Two small bevel gears in a robot's wrist have to mesh with the right play. Each gear's shaft runs in a steel sleeve that slides into an aluminium casting, and the depth of the sleeve sets the mesh. When the fitter has found the right depth, a gap of 0.3 to 0.7 mm is left between the sleeve's flange and the casting. Fill it so that the sleeve can be screwed down solid.

The sleeve is 30 mm across and its flange 43, in a recess of 46. Four M3 screws pass through the flange on a 37 mm circle, at 45° to the axes. On the same circle, at 0° and 180°, are two M3 threads for jacking screws that push the sleeve out again for service, and they press on whatever lies below. Grease is present. There are two such places in a robot, so 600 a year.

The gap differs from one wrist to the next, so the filler comes in a range of thicknesses and the fitter picks one. The nominal piece is 0.5 mm, in the middle of the 0.3 to 0.7 mm range.

It is a closed ring, since the sleeve is out of its bore anyway when the shim is changed. The outside is 43 mm, like the flange. The 30.4 mm bore slips over the sleeve with 0.2 mm to spare all round. Four 3.4 mm holes let the screws through.

There are no holes at 0° and 180°. The jacking screws therefore push on steel and not straight on the aluminium seat.

Stainless 304 sheet is sold in fine thickness steps and needs no coating, which would change the thickness. The rings are laser-cut and then tumbled, because a burr would hold the flange off its seat.

The model, in CadQuery:

```python
"""Gear shim."""

import cadquery as cq

CLEARANCE = {3: 3.4, 4: 4.5, 5: 5.5, 6: 6.6, 8: 9, 10: 11, 16: 18}
SLEEVE_D = 30
SLEEVE_CIRCLE = 37
SHIM = 0.5  # picked from 0.3 to 0.7 to set the mitre gears' backlash


result = (
    cq.Workplane("XY")
    .circle(43 / 2)
    .circle((SLEEVE_D + 0.4) / 2)
    .polarArray(SLEEVE_CIRCLE / 2, 45, 360, 4)
    .circle(CLEARANCE[3] / 2)
    .extrude(SHIM)
)
```
